I need the plate that closes a small racing quadcopter's frame from below. Put the datum at the craft's centre. Four arms, 8 mm wide, leave at 45 degrees and lie on the plate. M2 screws pass up through it at (±17.5, ±17.5) and at (±7, ±11). Two cross bars join the arms in pairs and cover y = 6.5 to 14.8 on each side of the centre.

A 10 mm battery strap runs crosswise over the plate between those bars and down both sides of a 23 mm wide pack, so the plate must stay narrower than the pack there. The pack weighs 62 g and hangs below, against a 3 mm rubber pad glued to the plate, which keeps it clear of the 1.2 mm high screw heads. Each arm is lifted with 3.9 N, 80 mm from the centre. It flies outdoors and gets dropped on grass. We build 100 craft a year, one plate in each.

The plate clamps four arm roots and gives the strap something to pull on, so a flat piece is enough. I mill it from 1.5 mm 7075-T6 sheet and anodise it.

The middle is 22 mm wide, 0.5 mm inside the pack on each side, so the plate doesn't hold the strap off the pack. Drawn tight, the strap still turns over the plate's two long upper edges, and left sharp these would chafe it. So I round them to 0.5 mm before the plate is anodised. They run smoothly into the edges of the ears, so the cutter takes the round along the whole upper outline in one pass. The plate is 30 mm long, which just covers both cross bars at their middle; there the round leaves the outer 0.3 mm of each bar without a seat, and on the ears 0.5 mm along both sides of each arm. Four ears, 8 mm wide like the arms, follow them at 45 degrees and end 4 mm past the outer screws.

If one ear alone took an arm's full thrust at its hole, it would see 3.9 N × 55.3 mm on 5.8 × 1.5²/6 = 2.2 mm³, less 4% for the rounded edges: about 103 MPa against a yield near 500. In truth the arm carries most of it. All eight holes are 2.2 mm, clear for M2, and the hollow corners have a 1.5 mm radius that a small cutter can follow.

The part in CadQuery (millimetres):

```python
"""Bottom plate."""

import math
import cadquery as cq

M2_CLEAR = 2.2
ARM_ANGLE = 45
PLATE_T = 1.5
OUTER_BOLT = (17.5, 17.5)
INNER_BOLT = (7.0, 11.0)
EAR_W = 8.0
PLATE_FILLET = 1.5
STRAP_ROUND = 0.5  # the battery strap turns over the upper edges
BOTTOM_W, BOTTOM_L = 22.0, 30.0


def four(x, y):
    return [(x, y), (-x, y), (-x, -y), (x, -y)]


FRAME_BOLTS, ROOT_BOLTS = four(*OUTER_BOLT), four(*INNER_BOLT)
EAR_SPAN = 2 * math.hypot(*OUTER_BOLT)

plate = cq.Workplane("XY").rect(BOTTOM_W, BOTTOM_L).extrude(PLATE_T)
for angle in (ARM_ANGLE, -ARM_ANGLE):
    plate = plate.union(
        cq.Workplane("XY").slot2D(EAR_SPAN + EAR_W, EAR_W, angle).extrude(PLATE_T)
    )

# The sharp hollow corners, where the ears leave the rectangle
plate = (
    plate.edges("|Z")
    .filter(lambda e: abs(e.Center().x) < BOTTOM_W / 2 + 0.1)
    .fillet(PLATE_FILLET)
)

# The outline has no sharp corners, so the round runs all the way along it
plate = plate.faces(">Z").edges().fillet(STRAP_ROUND)

plate = (
    plate.faces(">Z")
    .workplane(origin=(0, 0, 0))
    .pushPoints(FRAME_BOLTS + ROOT_BOLTS)
    .hole(M2_CLEAR)
)

result = plate
```
